Two of these carry a removable wet chamber, under 100 g, across the table and into the base of its engine. Datum: x right from the shaft's axis, z up from the table; chamber fully home.

- The base lies on the table and is 2 mm thick. Its slot is 2.5 mm wide, open at x = 41 and closed at x = −17.6.
- A sprung nub stands 0.85 mm into the slot. It rises at 20° from x = −13.9, is flat from −11.6 to −11.1, and falls to nothing at −9.2. It must hold the chamber home, yet be at rest there.
- The chamber's floor lies from z = 2.3 to 4.3. It has slots 2.25 mm wide, from x = −17.1 to −6.9 and from 24.9 to 33.1.
- The chamber slides 70 mm and must stand by itself all the way.
- Up to 10 N along x at the nub. Ten a year.

A strip on edge does this job: 2 mm clear acrylic, laser-cut, with 0.25 mm of play on each side of the slot. It is 61 mm long, from x = −17 to 44, and 2.3 mm high, so it stands on the table and holds the floor clear of the base. Its corners at the table are chamfered by 0.3 mm.

Two tabs, 10 and 8 mm long, rise 2 mm into the floor and are cemented there.

The gap for the nub is 4 mm long, from x = −13.2. There the nub's ramp is 0.7 × tan 20° = 0.25 mm high, just the play, so the spring is at rest when the chamber is home and bends only as it is drawn out or pushed in. The gap cuts through the full 2.3 mm of the rail. The first tab bridges it, and keeps the 3.8 mm nose joined to the rest.

The part in CadQuery (millimetres):

```python
"""Runner. It stands on edge under the floor, with two tabs in it; the gap behind its nose takes the catch.

Drawn lying flat: x is the brief's x, y is the height above the table, and z is the sheet's thickness."""

import cadquery as cq

PLATE_T = 2
LEAD_IN = 0.3
FLOOR_Z = PLATE_T + 0.3  # clears a thick base
FLOOR_TOP = FLOOR_Z + PLATE_T
RUNNER_LEFT, RUNNER_RIGHT = -17, 44
RUNNER_TABS = [(RUNNER_LEFT, -7), (25, 33)]
CATCH_TIP = -13.9
GAP_LEFT, GAP_L = CATCH_TIP + 0.7, 4  # its edge lies on the ramp when the chamber is home


def box_between(x0, x1, y0, y1):
    """A piece of the sheet from its four sides."""
    return (
        cq.Workplane("XY")
        .center((x0 + x1) / 2, (y0 + y1) / 2)
        .rect(x1 - x0, y1 - y0)
        .extrude(PLATE_T)
    )


runner = box_between(RUNNER_LEFT, RUNNER_RIGHT, 0, FLOOR_Z)
for left, right in RUNNER_TABS:
    runner = runner.union(box_between(left, right, FLOOR_Z, FLOOR_TOP))
runner = runner.edges("|Z").edges("<Y or >Y").chamfer(LEAD_IN)
runner = runner.cut(box_between(GAP_LEFT, GAP_LEFT + GAP_L, 0, FLOOR_Z))

result = runner
```
